- One of two lengthwise bearers under the equipment of a flooded deep-sea vehicle. 24 a year.
- Length 3,882 mm. Stations run from the aft end; everything bolts down onto one flat top face.
- Six frames, notched 45.4 mm wide: M6 at 16 mm, then every 770.
- Sensor and weight mounts: M6 at 580, 730, 1,607, 1,717, 1,770 and 1,920.
- Housing saddles: M8 at 882.5, 1,335, 3,205.5 and 3,658.
- Batteries: M8 at 1,995, 2,275, 2,380, 2,660, 2,760 and 3,040.
- Foam block: M12 at 286.
- The hull skin lies 37.3 mm below the top face, and screws go in from that side.
- Worst load: two 66 kg batteries between neighbouring frames at 2 g, shared by two bearers.

A long bearer with a flat top and screws from below suits a channel with its legs down: the heads sit between the legs. I saw it from titanium grade 2 channel and drill it, so nothing this long has to be milled.

The section is 45 mm wide with 35 mm legs and a 4 mm wall. It fits the frames' notches and stops 2.3 mm above the skin. Inside, 37 mm remains for the M12 nut and its washer.

The two batteries put 2 × 66 × 19.62 / 2 = 1,295 N on one rail, through four screws in a 770 mm span. The bending moment is about 126 Nm, and the section modulus at the leg tips is 2,280 mm³. That makes 55 MPa, far below the yield of 275. The holes lie in the back, away from the highest stress.

The model, in build123d:

```python
"""Keel rail. A channel with its back at z = 0 and its legs up; it is fitted legs down."""

from build123d import *

TAIL_RIM = 1095
RIB_PITCH = 770
RIBS = [TAIL_RIM + 31 + RIB_PITCH * k for k in range(6)]
RAIL_END = 16                                       # the rails run so far past the end ribs' middles
RAIL_X, RAIL_LENGTH = RIBS[0] - RAIL_END, RIBS[-1] - RIBS[0] + 2 * RAIL_END
KEEL = (45, 35, 4)
KEEL_FOAM_X = 1396
POWER_X = 2015
CONTROL_X = 4338
CAP_FLANGE = 45
SADDLE_AT = (-CAP_FLANGE / 2, 430)
BATTERY_X = (3245, 3630, 4010)
BATTERY_SCREWS = 280
DOPPLER_X, MULTIBEAM_X, WEIGHT_X = 1765, 2772, 2955
BELLY_SCREWS = 150
MULTIBEAM_SCREWS = 110
CLEAR = {2.5: 2.9, 3: 3.4, 4: 4.5, 5: 5.5, 6: 6.6, 8: 9, 10: 11, 12: 13.5}
SUNK_HEAD = 1.12                                    # radius of an ISO 10642 head, in diameters of its screw
SIDES = (1, -1)                                     # fore and aft screw of a pair


def contour(points):
    return Face(Wire.make_polygon([(r, 0, z) for r, z in points]))


def sink(piece, outline, **hole):
    """Cuts a hole at each current place, and notes it on the piece for the drilling programs."""
    for place in Locations(Location()).locations:
        piece.__dict__.setdefault("holes", []).append(dict(hole, at=place.position, along=-Plane(place).z_dir))
    add(Solid.revolve(contour([(0, outline[0][1]), *outline]), 360, Axis.Z), mode=Mode.SUBTRACT)


def drilled(piece, d, depth, blind=False, ream=False, sunk=0, run_out=0):
    """A plain hole; sunk is the size of the ISO 10642 screw whose head lies in it, and the countersink goes on run_out above that head."""
    mouth = [(SUNK_HEAD * sunk + run_out, run_out), (d / 2, d / 2 - SUNK_HEAD * sunk)] if sunk else [(d / 2, 0)]
    sink(piece, [*mouth, (d / 2, -depth), (0, -depth - (0.3 if ream else 0.18) * d * blind)], d=d, depth=depth, blind=blind, ream=ream, sunk=2 * SUNK_HEAD * sunk)


def finished(piece):
    piece.part.holes = getattr(piece, "holes", [])
    return piece.part


UNDER = Rot(180, 0, 0)
BATTERY_BOLTS_X = [x + s * BATTERY_SCREWS / 2 for x in BATTERY_X for s in SIDES]
SADDLES_X = [x + at for x in (POWER_X, CONTROL_X) for at in SADDLE_AT]
PLATE_BOLTS_X = [x + s * BELLY_SCREWS / 2 for x in (DOPPLER_X, WEIGHT_X) for s in SIDES] + [MULTIBEAM_X + s * MULTIBEAM_SCREWS / 2 for s in SIDES]

width, legs, wall = KEEL
with BuildPart() as p:
    with BuildSketch(Plane.YZ):
        Rectangle(width, legs, align=(Align.CENTER, Align.MIN))
        with Locations((0, wall)):
            Rectangle(width - 2 * wall, legs, align=(Align.CENTER, Align.MIN), mode=Mode.SUBTRACT)
    extrude(amount=RAIL_LENGTH)
    for size, stations in ((6, RIBS + PLATE_BOLTS_X), (8, SADDLES_X + BATTERY_BOLTS_X), (12, [KEEL_FOAM_X])):
        with Locations(*[Pos(x - RAIL_X, 0) * UNDER for x in stations]):
            drilled(p, CLEAR[size], wall)

result = finished(p)
```
